In each joint drive a gear motor stands between two side plates. This flange holds it and ties the plates together. Datum: the motor's axis, x toward the plates, y to the rear.

- Side plates: inner faces 54 apart, rear edges at y 28; M4 screws at y −39 and 14, a 4 mm dowel at −27
- Reducer: 40 mm snout, eight M3 bolts on a 54 circle, at 15° and 45° either side of the y axis; its shoulder, 49.5 across, stands on a 40 × 50 shim ring on the flange
- Rear cover: inside 61 wide, its back at y 50.5, corners R20; M3 at x ±9
- Front: driver bar, 16 wide and 6 deep, behind y −53, one M3
- Cables: a loom in a 12 mm grommet at y 40, fitted with its plugs on; a lead in a 10 mm grommet at y −33.5

Along the axis there is 8.5 mm. At peak the gears push with 2.8 kN along y, and the reducer twists with 39 N m. 240 a year.

The gear motor lines up with the side plates through this piece, so it is milled from 7075 and anodised. It is 8 mm thick, which fits the 8.5 mm and leaves 2 mm on each side of the M4 threads in its edges.

The snout locates in a 40 mm bore. Eight M3 bolts at about 2 kN each grip with 0.15 × 16 = 2.4 kN, and the twist needs 39 / 0.0224 = 1.7 kN, as the reducer's shoulder rubs on its shim at a mean radius of 22.4 mm. The 2.8 kN goes into the plates through one dowel a side, 1.4 kN each. The twist adds 39 / 0.054 = 0.7 kN to one of them, which then sees 2.1 kN, or about 170 MPa in shear.

Between the plates the flange is 54 mm wide. From y = 32, just behind their rear edges, it widens to 61 mm with R20 corners and so carries the rear cover. The loom's hole opens to the rear through an 8 mm slot, so that the loom is laid in with its plugs on; the cover then shuts the slot. A notch 25 mm wide and 6 deep lets the driver bar pass.

The part in FreeCAD (millimetres):

```python
"""Motor flange. z runs along the motor's axis, from the joint's axis toward the motor; the flange lies at 55 to 63."""

import math
import FreeCAD as App
import Part
from FreeCAD import Vector

HOUSING_L = 184
FRONT_Y = -53
REAR_Y = 28
PLATE_IN = 27
PLATE_T = 5
PLATE_OUT = PLATE_IN + PLATE_T
BULKHEAD_T, END_T, FLANGE_Z, BACK_Y, BACK_R = 8, 10, 55, 50.5, 20
FLANGE_TOP, END_Z = FLANGE_Z + BULKHEAD_T, HOUSING_L - END_T
BULKHEAD_ZS = (FLANGE_Z + BULKHEAD_T / 2, END_Z + END_T / 2)
PLATE_SCREW_YS = (-39, 14)
DOWEL_Y = -27
LOOM_HOLE, LOOM_SLOT, LEAD_HOLE, LOOM_HOLE_Y, LEAD_HOLE_Y, REAR_SCREW_X = 12, 8, 10, 40, -33.5, 9
SMALL_THREAD = (3, 6)
PLATE_THREAD = (4, 8.5)
REAR_T = 1.5
SNOUT_D = 40
TIE_PCD = 54


def on_circle(d, angles):
    return [(d / 2 * math.cos(math.radians(a)), d / 2 * math.sin(math.radians(a))) for a in angles]


TIE_BOLTS = on_circle(TIE_PCD, [side * 90 + a for side in (-1, 1) for a in (-45, -15, 15, 45)])  # eight of the reducer's twelve holes
BAR_W = 16
BAR_T = 6
PITCH = {3: 0.5, 4: 0.7, 5: 0.8, 6: 1, 8: 1.25}
CLEARANCE = {3: 3.4, 4: 4.5, 5: 5.5, 6: 6.6, 8: 9}
LEAD_IN = 0.5


def rounded_block(x, y, width, length, r):
    """A block as thick as the flange, centred on x and y, with rounded upright edges."""
    block = Part.makeBox(width, length, BULKHEAD_T, Vector(x - width / 2, y - length / 2, FLANGE_Z))
    return block.makeFillet(r, [e for e in block.Edges if e.BoundBox.ZLength > BULKHEAD_T / 2])


def through(x, y, d):
    """A round cutter through the flange."""
    return Part.makeCylinder(d / 2, BULKHEAD_T, Vector(x, y, FLANGE_Z))


def hole(origin, normal, r, deep):
    """A blind hole's cutter, sunk against normal."""
    return Part.makeCylinder(r, deep, origin, normal * -1)


def tapped(origin, normal, d, deep):
    """A blind thread with its deeper core hole."""
    return [
        hole(origin, normal, d / 2, deep),
        hole(origin, normal, (d - PITCH[d]) / 2, deep + 2.5 * PITCH[d]),
    ]


def bulkhead_outline():
    """A loom is laid into its hole through the slot, plugs and all, and the rear cover then shuts the slot."""
    half, step = PLATE_OUT - REAR_T, REAR_Y + 4
    outline = Part.makeBox(2 * half, BACK_Y - FRONT_Y, BULKHEAD_T, Vector(-half, FRONT_Y, FLANGE_Z))
    back_edges = [
        e for e in outline.Edges
        if e.BoundBox.ZLength > BULKHEAD_T / 2 and abs(e.CenterOfMass.y - BACK_Y) < 0.01
    ]
    outline = outline.makeFillet(BACK_R, back_edges)
    for side in (-1, 1):
        outline = outline.cut(rounded_block(side * (PLATE_IN + 10), step - 50, 20, 100, 3.5))
    slot = Part.makeBox(LOOM_SLOT, BACK_Y, BULKHEAD_T, Vector(-LOOM_SLOT / 2, LOOM_HOLE_Y, FLANGE_Z))
    return outline.cut(through(0, LOOM_HOLE_Y, LOOM_HOLE)).cut(slot)


def bulkhead_holes(z):
    """Threads and dowel holes for both side plates, and the rear cover's threads."""
    holes = []
    for side in (-1, 1):
        outward = Vector(side, 0, 0)
        for y in PLATE_SCREW_YS:
            holes += tapped(Vector(side * PLATE_IN, y, z), outward, *PLATE_THREAD)
        holes.append(hole(Vector(side * PLATE_IN, DOWEL_Y, z), outward, 2, 7.5))
        holes += tapped(Vector(side * REAR_SCREW_X, BACK_Y, z), Vector(0, 1, 0), *SMALL_THREAD)
    return holes


def bar_notch():
    """The driver bar passes here."""
    return rounded_block(0, FRONT_Y, BAR_W + 9, 2 * BAR_T, 4.5)


flange = bulkhead_outline().cut(bar_notch()).removeSplitter()

cutters = [
    through(0, 0, SNOUT_D),
    Part.makeCone(SNOUT_D / 2, SNOUT_D / 2 + LEAD_IN, LEAD_IN, Vector(0, 0, FLANGE_TOP - LEAD_IN)),
]
cutters += [through(x, y, CLEARANCE[3]) for x, y in TIE_BOLTS]
cutters.append(through(0, LEAD_HOLE_Y, LEAD_HOLE))
cutters += bulkhead_holes(BULKHEAD_ZS[0])
cutters += tapped(Vector(0, FRONT_Y + BAR_T, BULKHEAD_ZS[0]), Vector(0, -1, 0), *SMALL_THREAD)
for cutter in cutters:
    flange = flange.cut(cutter)

result = flange
Part.show(result)
```
